The cutter motor of a robotic mower moves up and down to set the cutting height. This part carries it.

Datum: motor axis; heights from the ground at mid setting; y left; mm.

- Motor: 52 diameter, 58 high, shaft down; face at z 70, centring boss 20, four M4 screws on a 38 circle.
- Two upright rods, 8 diameter, at (±36, 52).
- Lead nut at (0, 68.2): body 14, flange 28 seated at z 135, two 2.9 mm screws at ±11.
- Travel ±15, ended at the rods by stops at z 102 and z 167.
- It passes a round opening in the floor, 83 across, from z 92 to 104.
- Blade guard below, on z 67: three 3.9 mm screws at radius 33.5 and 0, 120, 240°.
- The hung mass is about 1 kg; drops of 5 g.
- Wet, with cut grass; the motor needs air.
- 30,000 a year.

The motor hangs through the floor while its guides stand above, so the part is a deep cup under a wing. I mould it in PP-GF30.

The cup is 82 mm across at the top and leaves about 1 mm in the floor's opening, which keeps most grass out. Inside there are 12 mm of air round the motor, and two 4 mm holes in the floor let water out.

The load hangs 52 mm beside the rods, so the sleeves must not jam. They run from z 117 to 152. With 35 mm of length and a friction of 0.2, the screw lifts about twice the weight and stays well away from locking. The sleeves' ends also meet the stops, exactly 15 mm away each way.

Moulded bores this long would be tapered. They are cored small from both ends and drilled to 8.3 mm. Ribs tie sleeves and nut to the cup.

The part in CadQuery (millimetres):

```python
"""Motor carrier. A cup for the blade motor, hung from a wing that slides on two rods and takes the lead nut."""

import math
import cadquery as cq

WALL = 2.5
RIB = 1.6
DRAFT = 1.5
SIDES = (-1, 1)
PILOT = 3.1
BOSS = 8.4
SMALL_PILOT = 2.3
SMALL_BOSS = 6.4
COVE = WALL / 2

CUT_X = 142
MODULE = 2
HUB_TEETH = 42
PINION_TEETH = 15
IDLER_TEETH = 28
SCREW_TEETH = 21
PLATE_PITCH = MODULE * (HUB_TEETH + PINION_TEETH) / 2 / math.sqrt(2)
SCREW_AT = (CUT_X, PLATE_PITCH + math.sqrt((MODULE * (IDLER_TEETH + SCREW_TEETH) / 2) ** 2 - PLATE_PITCH ** 2))
NUT = (14, 14, 28, 2.5)
NUT_SCREW_X = 11
RODS = [(CUT_X + s * 36, 52) for s in SIDES]
ROD_D = 8
SLEEVE_Z = (117, 152)
SLEEVE_BORE = 8.3
CUP_D = 82
CUP_Z = (67, 135)
CUT_MOTOR_PCD = 38
DRAINS, DRAIN_D = [(16, s * 28) for s in SIDES], 4  # through cup and guard, for water and cooling air
GUARD_SCREW_R = 33.5


def tan(degrees):
    return math.tan(math.radians(degrees))


def polar(r, degrees):
    return r * math.cos(math.radians(degrees)), r * math.sin(math.radians(degrees))


def post(points, d, z0, z1, draft=1.0):
    """Round bosses or holes, d across at z0 and narrowing by the draft toward z1."""
    h = abs(z1 - z0)
    cone = cq.Solid.makeCone(d / 2, d / 2 - h * tan(draft), h, cq.Vector(0, 0, 0), cq.Vector(0, 0, math.copysign(1, z1 - z0)))
    return cq.Workplane("XY", origin=(0, 0, z0)).pushPoints(points).eachpoint(lambda loc: cone.moved(loc), True)


def boss(points, d, tip, root, draft=1.0):
    """Round bosses, d across at their tips."""
    return post(points, d, tip, root, -draft)


def pilot(points, d, mouth, end):
    """Drafted holes for thread-forming screws."""
    return post(points, d + 0.1, mouth, end, 0.55)


def rib(a, b, tip, root, thick=RIB):
    """A drafted rib from a to b, hanging from root to tip, of that thickness at its tip."""
    a, b, h = cq.Vector(*a, root), cq.Vector(*b, root), root - tip
    plane = cq.Plane(origin=(a + b) * 0.5, xDir=b - a, normal=(0, 0, -1))
    return cq.Workplane(plane).rect((b - a).Length, thick + 2 * h * tan(0.6)).extrude(h, taper=0.6)


def about_cutter(p):
    return p[0] - CUT_X, p[1]


(z0, z1), rods, screw = CUP_Z, [about_cutter(p) for p in RODS], about_cutter(SCREW_AT)
nut_screws = [(s * NUT_SCREW_X, screw[1]) for s in SIDES]
guard = [polar(GUARD_SCREW_R, a) for a in (0, 120, 240)]

# The wing, drawn with its length along y
half = [(screw[1] + 13, 17), (rods[1][1] + 5, rods[1][0] + 10), (-CUP_D / 2 - 4, CUP_D / 2 + 4)]
corners = half + [(x, -y) for x, y in reversed(half)]
wing = (
    cq.Sketch()
    .polygon(corners + corners[:1])
    .vertices(">X or >Y or <Y")
    .fillet(9)
    .reset()
    .vertices("<X")
    .fillet(CUP_D / 2)
    .reset()
)
carrier = (
    cq.Workplane(cq.Plane(origin=(0, 0, z1), xDir=(0, 1, 0), normal=(0, 0, -1)))
    .placeSketch(wing)
    .extrude(3, taper=DRAFT)
)

# Cup and rod sleeves, coved where they meet the wing
carrier = carrier.union(post([(0, 0)], CUP_D, z1, z0, 0.6).edges("<Z").fillet(COVE + WALL))
for z in SLEEVE_Z:
    carrier = carrier.union(boss(rods, ROD_D + 5, z, z1 - 1))
carrier = (
    carrier.edges("%CIRCLE")
    .filter(lambda e: e.IsClosed() and z1 - 4 < e.Center().z < z1 + 1)
    .fillet(COVE)
)

# Nut screw bosses and ribs
carrier = carrier.union(boss(nut_screws, SMALL_BOSS, z1 - 9, z1 - 1))
for x, y in nut_screws:
    carrier = carrier.union(rib((x, 30), (x, y), z1 - 8, z1 - 1))
for x, y in rods:
    carrier = carrier.union(rib((x * 0.55, y * 0.55), (x, y), SLEEVE_Z[0] + 4, z1 - 1))

# Inside of the cup, with the guard's screw bosses
carrier = carrier.cut(post([(0, 0)], CUP_D - 2 * WALL, z1, z0 + 3, 0.6).edges("<Z").fillet(COVE))
carrier = carrier.union(boss(guard, BOSS, z0 + 14, z0 + 1))
carrier = carrier.union(boss([(x * 1.08, y * 1.08) for x, y in guard], 5, z0 + 14, z0 + 1))
carrier = carrier.cut(pilot(guard, PILOT, z0, z0 + 11.5))

# Holes in the cup floor: motor boss, motor screws, drains
carrier = (
    carrier.copyWorkplane(cq.Workplane("XY", origin=(0, 0, z0)))
    .pushPoints([(0, 0)])
    .circle(20.2 / 2)
    .polarArray(CUT_MOTOR_PCD / 2, 45, 360, 4)
    .circle(4.5 / 2)
    .pushPoints(DRAINS)
    .circle(DRAIN_D / 2)
    .cutBlind(3)
)

# Lead nut, its screws, and the rod sleeves
carrier = (
    carrier.copyWorkplane(cq.Workplane("XY", origin=(0, 0, z1 - 10)))
    .pushPoints([screw])
    .circle((NUT[0] + 0.3) / 2)
    .cutBlind(10)
    .copyWorkplane(cq.Workplane("XY", origin=(0, 0, z1 - 9)))
    .pushPoints(nut_screws)
    .circle(SMALL_PILOT / 2)
    .cutBlind(9)
    .copyWorkplane(cq.Workplane("XY", origin=(0, 0, SLEEVE_Z[0])))
    .pushPoints(rods)
    .circle(SLEEVE_BORE / 2)
    .cutBlind(SLEEVE_Z[1] - SLEEVE_Z[0])
)

result = carrier
```
